- Where a steel ring turns under the fixed lid of a robot tool changer, dust and splashes must be kept from the drive (IP54).
- Heights count from the ring's top face, radii from its axis.
- Ring: outer radius 38.2 mm; swings 16.6° and back at each tool change. Drag must be low.
- Fixed steel rim inside: radius 34 mm, rising from 0.1 mm above the ring's face.
- Lid: 50 mm wide, on one side of the axis only; its ceiling is 1.65 mm above the ring's face.
- Two soft posts seal the ring's outer edge. Their tops lie 0.35 mm below the ring's face, at radii of 37.7 to 42 mm and 18.5 to 23.5 mm to each side of the lid's centreline. The seal must join them without a gap.
- Quantity: 400 a year.

This seal rubs on a face that slides 38.2 mm x 0.29 rad = 11 mm at every swing, so it is oiled felt, which yields easily and carries its own lubricant. It is laser cut from flat sheet and needs no mould at 400 a year.

The felt is 2 mm thick in a gap of 1.65 mm. The 0.35 mm of squeeze keeps it on the ring's face.

In plan it is an arc. Its inner radius of 33.5 mm presses 0.5 mm into the fixed rim, which closes the slit between rim and ring. Its outer radius matches the ring's 38.2 mm. The ends are cut straight, 47 mm apart, so that 1.5 mm of lid remains outside each.

At both ends an ear 5 mm wide reaches out to a radius of 42 mm. The ears cover the tops of the posts, so the seal continues down the ring's edge. The felt is glued to the lid, and the ring slides beneath it.

CAD program (build123d, mm):

```python
"""Wiper. Heights here count from the underside of the unsqueezed felt, 0.35 mm below the ring's top face."""

from build123d import *

RIM_D = 68
RING_R = 38.2
WIPER_W = 47
WIPER_T = 2
WIPER_BITE = 0.5
PAD_R = 42
PAD_W = 5


def prism(outline, z0, z1, mode=Mode.ADD):
    extrude(Pos(0, 0, z0) * outline, z1 - z0, dir=(0, 0, 1), mode=mode)


def pad_outline():
    with BuildSketch() as pads:
        Circle(PAD_R)
        Circle(RING_R - WIPER_BITE, mode=Mode.SUBTRACT)
        Rectangle(PAD_R, WIPER_W, align=(Align.MAX, Align.CENTER), mode=Mode.INTERSECT)
        Rectangle(3 * PAD_R, WIPER_W - 2 * PAD_W, mode=Mode.SUBTRACT)
    return pads.sketch


def wiper_outline():
    with BuildSketch() as wiper:
        Circle(RING_R)
        Circle(RIM_D / 2 - WIPER_BITE, mode=Mode.SUBTRACT)
        Rectangle(PAD_R, WIPER_W, align=(Align.MAX, Align.CENTER), mode=Mode.INTERSECT)
        add(pad_outline())
    return wiper.sketch


with BuildPart() as wiper:
    prism(wiper_outline(), 0, WIPER_T)

result = wiper.part
```
